In a bag gripper, a crank locks a swinging comb through a pair of links that go just past straight. This part is one of the pair.

Requirements:
1. It joins a joint on the crank to one on the comb's lever, 55 mm apart.
2. Both joints are shoulder screws, 12 mm across with a 25 mm long shoulder. Crank and lever are 12 mm thick, have their own bushes and sit in the middle of the shoulder, with a link on each side.
3. The locked comb pushes back with up to 7 kN, shared by the pair, and squeezes the links lengthwise.
4. The links turn freely on the screws and must not be pinched.
5. Dusty air; 800 pieces a year.

Each link takes 3.5 kN of push. On either side of the 12 mm crank the shoulder leaves 6.5 mm, so the link is 6 thick and keeps 0.5 of play. The screw then tightens on its shoulder and never pinches it.

Pressure on the hole is 3,500 / (12 x 6) = 49 MPa. Round ends of 11 mm radius leave 5 mm of steel round each hole; even in a pull of the same size that would be 3,500 / 60 = 58 MPa. At 55 mm long and 6 thick it's far from buckling.

The shape is flat with two holes and no hand, so the same piece fits either side and either end. It's laser-cut from S355, and the holes are drilled afterwards, because their distance sets where the locked comb stands. How far past straight the toggle locks is set by the crank's own stop.

The model, in CadQuery:

```python
"""Toggle link."""

import cadquery as cq

TOGGLE_L = 55
TOGGLE_T = 6
TOGGLE_R = 11
CLEVIS_PIN = 12

result = (
    cq.Workplane("XY")
    .center(TOGGLE_L / 2, 0)
    .slot2D(TOGGLE_L + 2 * TOGGLE_R, 2 * TOGGLE_R)
    .extrude(TOGGLE_T)
    .cut(
        cq.Workplane("XY")
        .pushPoints([(0, 0), (TOGGLE_L, 0)])
        .circle(CLEVIS_PIN / 2)
        .extrude(TOGGLE_T)
    )
)
```
